- Carries a motor's rotor and drives a gear's cam at 3,230 rpm; 0.98 N m peak, 81 N thrust either way.
- Datum: rear end, z = 0, front positive.
- Bearings, 17 bore × 5: rear from z 2, taking all thrust; front from z 23, floating.
- Rotor: 30 bore, z 8.5 to 18.5, bonded; its clamp plate has a 19.8 bore and four M2 screws on 24.6, from 45°.
- Cam: 16 bore, 1.5 deep, seated at z 37; four M2 on 12, from 0°. True to the bearings within 0.012.
- A 16 mm lip seal runs at z 29.6 to 32.6.
- Through the centre passes a 6 mm shaft at another speed; its seal, 10 × 2, sits at z 6 to 8.
- Encoder seat on the rear end: 9.97 spigot, 3 long; three M2 on 13.2, at 90, 200 and 340°.
- Grease in front, dry behind; 1,000 a year.

Torque hardly loads this shaft: 0.98 N m makes about 1.3 MPa in the 16 mm front tube. Wear and true running set the material, so it is 42CrMo4, turned from pre-hardened bar. The seal land is induction hardened, then journals, rotor seat, land and cam pilot are ground in one holding to keep the 0.012.

Diameters step down from a 33 mm flange, so rotor and front bearing go on from the front and the rear bearing from behind. The flange stops the rotor. The journals are 17.01 for a light press.

At the rear bearing a 19.5 shoulder passes on rearward thrust, and a snap ring in a 16.4 groove forward thrust. The 0.7 mm land behind it shears at 81/(π × 16.4 × 0.7) = 2.2 MPa.

The bore is 8 mm, 1 mm clear of the inner shaft, and opens to 10 at the rear for seal and spigot. There the M2 holes leave only 0.6 mm to the bore and to the groove, and 0.3 mm to the bore's chamfer at the rear face, the tightest walls.

The model, in CadQuery:

```python
"""Motor shaft. Origin: the rear end. The heights named _Z count from 15 mm behind it."""

import math
import cadquery as cq

GEAR_PLAY = 0.01  # the front tube is this much under 16, to enter the cam's bore
GLUE_PLAY = 0.04
SHAFT_PRESS = 0.01  # k5 in a bearing's bore
EDGE = 0.2
LEAD = 0.3
CAM_PCD = 12
CAM_ANGLES = [0, 90, 180, 270]
STACK_T = 10
STACK_Z = 23.5
STACK_TOP_Z = STACK_Z + STACK_T
ROTOR_BORE = 30
CLAMP_PCD = 24.6
CLAMP_ANGLES = [45, 135, 225, 315]
MOTOR_BEARING = (17, 26, 5)
INPUT_SEAL, INNER_SEAL = (16, 22, 3), (6, 10, 2)
REAR_BEARING_Z = 17
FRONT_BEARING_Z = 38
INNER_SEAL_Z = 21
SNAP_GROOVE_D = 16.4
SNAP_GROOVE_W = 1.3
SHAFT_LOW_Z, SHAFT_TOP_Z, SHAFT_BORE = 15, 52, 8
SHOULDER_D, SHAFT_FLANGE_D, SHAFT_FLANGE_T, SEAL_LAND_Z = 19.5, 33, 1, 43.8
SHAFT_THREAD_DEPTH = 4.5
SEAT_PCD = 13.2
SEAT_ANGLES = [90, 200, 340]
JOURNAL_D = MOTOR_BEARING[0] + SHAFT_PRESS
SHAFT_OUTSIDE = [
    (JOURNAL_D, SHAFT_LOW_Z, LEAD), (JOURNAL_D, REAR_BEARING_Z + MOTOR_BEARING[2]),
    (SHOULDER_D, REAR_BEARING_Z + MOTOR_BEARING[2]), (SHOULDER_D, STACK_Z - SHAFT_FLANGE_T),
    (SHAFT_FLANGE_D, STACK_Z - SHAFT_FLANGE_T, EDGE), (SHAFT_FLANGE_D, STACK_Z),
    (ROTOR_BORE - GLUE_PLAY, STACK_Z), (ROTOR_BORE - GLUE_PLAY, STACK_TOP_Z, LEAD),
    (SHOULDER_D, STACK_TOP_Z), (SHOULDER_D, FRONT_BEARING_Z, EDGE),
    (JOURNAL_D, FRONT_BEARING_Z), (JOURNAL_D, SEAL_LAND_Z, LEAD),
    (INPUT_SEAL[0] - GEAR_PLAY, SEAL_LAND_Z), (INPUT_SEAL[0] - GEAR_PLAY, SHAFT_TOP_Z, LEAD)]
SHAFT_INSIDE = [
    (INNER_SEAL[1], SHAFT_LOW_Z, LEAD), (INNER_SEAL[1], INNER_SEAL_Z + INNER_SEAL[2]),
    (SHAFT_BORE, INNER_SEAL_Z + INNER_SEAL[2]), (SHAFT_BORE, SHAFT_TOP_Z)]


def polar(radius, angle):
    return radius * math.cos(math.radians(angle)), radius * math.sin(math.radians(angle))


def bolt_circle(pcd, angles):
    return [polar(pcd / 2, angle) for angle in angles]


def chamfered(outside, bore):
    """The closed half section as (radius, height) corners, with its chamfers cut."""
    corners = [(cq.Vector(c[0] / 2, c[1]), c[2] if len(c) > 2 else 0) for c in [*outside, *bore[::-1]]]
    points = []
    for k, (corner, size) in enumerate(corners):
        neighbours = corners[k - 1][0], corners[(k + 1) % len(corners)][0]
        points += [corner + (other - corner).normalized() * size for other in neighbours] if size else [corner]
    return [(p.x, p.y) for p in points]


def half_section(outside, bore, datum=0):
    """The sketch of a turned piece whose origin lies at the height datum."""
    return cq.Workplane("XZ").polyline([(r, z - datum) for r, z in chamfered(outside, bore)]).close()


def ring_section(bore, outside, low, high):
    return half_section([(outside, low), (outside, high)], [(bore, low), (bore, high)])


z = -SHAFT_LOW_Z
snap_groove = ring_section(
    SNAP_GROOVE_D, SHOULDER_D, z + REAR_BEARING_Z - SNAP_GROOVE_W, z + REAR_BEARING_Z
).revolve(360, (0, 0, 0), (0, 1, 0))

shaft = (
    half_section(SHAFT_OUTSIDE, SHAFT_INSIDE, SHAFT_LOW_Z)
    .revolve(360, (0, 0, 0), (0, 1, 0))
    .cut(snap_groove)
    .copyWorkplane(cq.Workplane("XY", origin=(0, 0, z + STACK_TOP_Z)))
    .pushPoints(bolt_circle(CLAMP_PCD, CLAMP_ANGLES))
    .circle(2 / 2)
    .cutBlind(-SHAFT_THREAD_DEPTH)
    .copyWorkplane(cq.Workplane("XY", origin=(0, 0, z + SHAFT_TOP_Z)))
    .pushPoints(bolt_circle(CAM_PCD, CAM_ANGLES))
    .circle(2 / 2)
    .cutBlind(-SHAFT_THREAD_DEPTH)
    .copyWorkplane(cq.Workplane("XY"))
    .pushPoints(bolt_circle(SEAT_PCD, SEAT_ANGLES))
    .circle(2 / 2)
    .cutBlind(SHAFT_THREAD_DEPTH)
)

result = shaft
```
